Inside a bicycle freehub, this core carries the pawls and passes their drive to the wheel. Datum: the face that the bearing cup clamps against; plus toward the wheel.

- Hub: seat at 16; eight keyways, radius 2.2 mm on a 21.5 mm circle, flanks 36°, 9.5 mm deep; 20 mm bore to 32.5.
- M16 × 1 bolt from that end, its tip at 15.5.
- Cup: M17 × 1 left-hand thread from −3.5 to −10.5, 18 mm register bore, 35 N·m, over shims 18.2 to 24.5 mm across.
- 25 balls, 3.175 mm, on a 26.18 mm circle at 12, pressing inward and toward the wheel at 35°.
- Four pawls, 9 mm wide, 6 mm long, 3 mm heels on a 21.6 mm circle, swinging from 7° out to 6° in.
- Ring spring, 0.8 mm wire, mean radius 11.8 at 4.65; tang to radius 8.5.
- Ratchet crests: 25.4 mm.
- 12 mm axle passes through.
- 200 N·m.

Balls and pawls need a hard surface, so the core is 16MnCr5, cold formed, turned, milled and case hardened, with its threads kept soft. Race, register and pilot are ground.

The 25 mm body turns 0.2 mm inside the ratchet crests. Its four pockets are 9.3 mm long and open at the datum face: the cutter runs in from there, the pawls slide in the same way, and the shims close them. Each has a 3.2 mm round seat that takes the pawl's thrust.

A groove 1.2 mm wide, with a 22 mm floor, holds the ring spring; a 2 mm hole takes its tang.

The bolt's thread ends at 14 mm and its drilling at 11 mm, short of the pockets. From there the bore is 12.5 mm, enough for the axle, and leaves about 3 mm of steel under each pawl seat. The keys have a 2.08 mm radius for an easy fit, and a 19.97 mm pilot centres the core. A 17.98 mm register centres the cup.

The model, in FreeCAD:

```python
"""Core."""

import FreeCAD as App
import Part
from FreeCAD import Vector
from math import cos, hypot, radians, sin

PITCH = 1
EDGE = 0.3  # edge break
LEAD_IN = 0.7  # chamfer at the start of a thread
SEAT_X = -17
KEYS, KEY_PCD, KEY_R, KEY_FLANK, KEY_DEPTH = 8, 21.5, 2.2, 36, 9.5  # spline of the core
PILOT_D, SOCKET_DEPTH = 20, 16.5
SLEEVE_BORE = 29.4
BALL_D = 3.175
RACE_R = 1.7
CONTACT = 35
INNER_ROW_X = -21
RACE_SHIFT = RACE_R - BALL_D / 2  # from a ball's centre to a race's, along the line of contact
RACE_SHIFT_R, RACE_SHIFT_X = RACE_SHIFT * cos(radians(CONTACT)), RACE_SHIFT * sin(radians(CONTACT))
BALL_PCD = SLEEVE_BORE - 2 * (RACE_R - RACE_SHIFT_R)
CONE_NECK_D = 2 * BALL_PCD - SLEEVE_BORE
CORE_X, CORE_D, CORE_BORE = -33, 25, 12.5
NOSE_D, NOSE_L, RELIEF_W = 17, 10.5, 1.5  # M17 x 1 left hand, cup tightened to 35 Nm
REGISTER_D, REGISTER_L, REGISTER_PLAY = 18, 3, 0.02  # centres the cup and the shims on the core
KEY_PLAY, CORE_PILOT_D, CORE_THREAD_L = 0.12, PILOT_D - 0.03, 18
CUP_D = 28.8
BOLT_D = 16
PAWLS = 4
PAWL_PCD = 21.6
PAWL_L = 6
PAWL_T = 1.5
POCKET_D = 3.2
POCKET_L = 9.3
PAWL_FOLDED = -6
POCKET_MOUTH = 55
SLOT_W = 1.2
GROOVE_D, TANG_HOLE_D, TANG_HOLE_DEPTH = 22, 2, 4.5

ORIGIN, Z_AXIS = Vector(0, 0, 0), Vector(0, 0, 1)


def polar(radius, angle):
    return radius * cos(radians(angle)), radius * sin(radians(angle))


def star(count, pitch_circle, tip_r, flank, valley_r, height):
    """Lobes with round tips about a pitch circle, straight flanks and round valleys."""
    step = 360 / count
    tip = pitch_circle / 2 + tip_r / sin(radians(flank))
    valley = tip * sin(radians(flank)) / sin(radians(flank + step / 2))
    corners = []
    for i in range(count):
        corners += [Vector(*polar(tip, i * step)), Vector(*polar(valley, (i + 0.5) * step))]
    body = Part.Face(Part.makePolygon(corners + corners[:1])).extrude(Vector(0, 0, height))
    tips = [e for e in body.Edges if hypot(e.CenterOfMass.x, e.CenterOfMass.y) > tip - 0.01]
    body = body.makeFillet(tip_r, tips)
    valleys = [e for e in body.Edges if hypot(e.CenterOfMass.x, e.CenterOfMass.y) < valley + 0.01]
    return body.makeFillet(valley_r, valleys)


CORE_SEAT = SEAT_X - CORE_X
CORE_RACE = INNER_ROW_X + RACE_R - RACE_SHIFT_X - CORE_X
CORE_L = CORE_SEAT + SOCKET_DEPTH - 0.5
KEY_L = KEY_DEPTH - 0.5
CORE_NOSE = [
    (NOSE_D / 2 - LEAD_IN, -NOSE_L),
    (NOSE_D / 2, LEAD_IN - NOSE_L),
    (NOSE_D / 2, -REGISTER_L - RELIEF_W),
    (NOSE_D / 2 - LEAD_IN, -REGISTER_L - RELIEF_W),
    (NOSE_D / 2 - LEAD_IN, -REGISTER_L)]
CORE_REGISTER_D = REGISTER_D - REGISTER_PLAY
CORE_REGISTER = [
    (CORE_REGISTER_D / 2 - EDGE, -REGISTER_L),
    (CORE_REGISTER_D / 2, EDGE - REGISTER_L),
    (CORE_REGISTER_D / 2, 0)]
CORE_BARREL = [
    (CORE_D / 2, 0),
    (CORE_D / 2, POCKET_L + 0.7),
    (CONE_NECK_D / 2, POCKET_L + 1.9),
    (CONE_NECK_D / 2, CORE_RACE),
    (CUP_D / 2, CORE_RACE),
    (CUP_D / 2, CORE_SEAT)]
CORE_SPIGOT = [
    (CORE_PILOT_D / 2, CORE_SEAT),
    (CORE_PILOT_D / 2, CORE_L - EDGE),
    (CORE_PILOT_D / 2 - EDGE, CORE_L)]

thread_end, tap_drill = CORE_L - CORE_THREAD_L, BOLT_D - PITCH
profile = [Vector(r, 0, z) for r, z in [
    *CORE_NOSE, *CORE_REGISTER, *CORE_BARREL, *CORE_SPIGOT,
    (BOLT_D / 2, CORE_L), (BOLT_D / 2, thread_end),
    (tap_drill / 2, thread_end), (tap_drill / 2, thread_end - 3 * PITCH),
    (CORE_BORE / 2, thread_end - 3 * PITCH), (CORE_BORE / 2, -NOSE_L)]]
core = Part.Face(Part.makePolygon(profile + profile[:1])).revolve(ORIGIN, Z_AXIS, 360)

# ball race
neck_edges = [e for e in core.Edges
              if isinstance(e.Curve, Part.Circle) and abs(e.Curve.Radius - CONE_NECK_D / 2) < 0.01]
core = core.makeFillet(RACE_R, [max(neck_edges, key=lambda e: e.CenterOfMass.z)])

keys = (
    star(KEYS, KEY_PCD, KEY_R - KEY_PLAY, KEY_FLANK, KEY_R + KEY_PLAY, KEY_L)
    .cut(Part.makeCylinder(CORE_PILOT_D / 2, KEY_L))
    .translated(Vector(0, 0, CORE_SEAT))
)
core = core.fuse(keys).removeSplitter()

# pawl pockets: round seat, mouth and floor
sides = Part.makePolygon([
    Vector(0, -POCKET_D / 2, 0),
    Vector(PAWL_L, -POCKET_D / 2, 0),
    Vector(PAWL_L, POCKET_D / 2, 0),
    Vector(0, POCKET_D / 2, 0)])
seat = Part.Arc(Vector(0, POCKET_D / 2, 0), Vector(-POCKET_D / 2, 0, 0), Vector(0, -POCKET_D / 2, 0))
mouth = (
    Part.Face(Part.Wire(sides.Edges + [seat.toShape()]))
    .extrude(Vector(0, 0, POCKET_L))
    .rotated(ORIGIN, Z_AXIS, POCKET_MOUTH)
)
floor = (
    Part.makeBox(2 * PAWL_L, POCKET_D, POCKET_L, Vector(0, -PAWL_T / 2, 0))
    .rotated(ORIGIN, Z_AXIS, PAWL_FOLDED)
)
pocket = mouth.fuse(floor).removeSplitter().translated(Vector(0, PAWL_PCD / 2, 0))
for i in range(PAWLS):
    core = core.cut(pocket.rotated(ORIGIN, Z_AXIS, 360 / PAWLS * (i + 0.5)))

# spring groove
groove_base = Vector(0, 0, POCKET_L / 2 - SLOT_W / 2)
groove = Part.makeCylinder(CORE_D, SLOT_W, groove_base).cut(
    Part.makeCylinder(GROOVE_D / 2, SLOT_W, groove_base))
tang_hole = Part.makeCylinder(
    TANG_HOLE_D / 2, TANG_HOLE_DEPTH, Vector(0, -CORE_D / 2, POCKET_L / 2), Vector(0, 1, 0))
result = core.cut(groove).cut(tang_hole).removeSplitter()
Part.show(result)
```
